- Stops a robot's upper arm at the forward end of its travel, if it is driven too far.
- It sits on a flat cast-iron seat. Datum: a point of the seat straight below the axis of the dog that strikes it, with x pointing towards the shoulder axis and y along that axis.
- The seat reaches from x = −20 to +21 mm and from y = −16 to +18 mm. At x = +21 mm a cast wall rises from it, and leans away from the part by 29° from square. Its height will be cast to suit the part.
- The dog is a steel cylinder 44 mm across, lying along y. It covers y = −16 to +4 mm and arrives square to the seat.
- Energy: 77 J of motion and 35 J from the arm's weight, to be taken before the part is squeezed to half its height.
- No metal may meet the dog by then.
- Replaceable with a hexagon key; 400 a year.

The part must take 112 J and be easy to swap, so it is a block of urethane, 95 Shore A, milled from plate and screwed down.

The plan is 38 × 32 mm with 6 mm corners, which nearly fills the seat and leaves 2 mm to the foot of the cast wall. The height is 32 mm. Squeezed by 16 mm, it stops the arm with a mean force of 112 / 0.016 = 7 kN. I estimate its capacity at 115 to 190 J, so the low end only just covers the 112 J. The motor's rotor adds to them, and a test must settle it.

Two M5 screws hold it, 18 mm apart at y = +6 mm, mostly beside the strip that the dog strikes. Tightened on urethane they would work loose. So the lowest 6 mm of each hole is 7.8 mm wide and grips an 8 mm steel sleeve, on which washer and screw tighten.

Above that the hole opens to 11 mm, for a 10 mm washer. Sleeve, washer and head reach 12 mm, which leaves 4 mm to the dog at half height.

CAD program (CadQuery, mm):

```python
"""Front buffer."""

import cadquery as cq

WASHER = {5: (5.3, 10, 1), 16: (17, 30, 3)}  # ISO 7089

BUFFER, BUFFER_HOLES, BUFFER_SLEEVE, SLEEVE_TIGHT = (38, 32, 22), [(-9, 6), (9, 6)], (5.3, 8, 6), 0.2  # urethane, 95 Shore A; the screws tighten on steel sleeves
FRONT_BUFFER_HEIGHT = 32

height = FRONT_BUFFER_HEIGHT

pad = (
    cq.Workplane("XY")
    .rect(BUFFER[0], BUFFER[1])
    .extrude(height)
    .edges("|Z")
    .fillet(6)
)

pad = (
    pad.faces(">Z")
    .workplane(origin=(0, 0, height))
    .pushPoints(BUFFER_HOLES)
    .cboreHole(BUFFER_SLEEVE[1] - SLEEVE_TIGHT, WASHER[5][1] + 1, height - BUFFER_SLEEVE[2])
)

result = pad
```
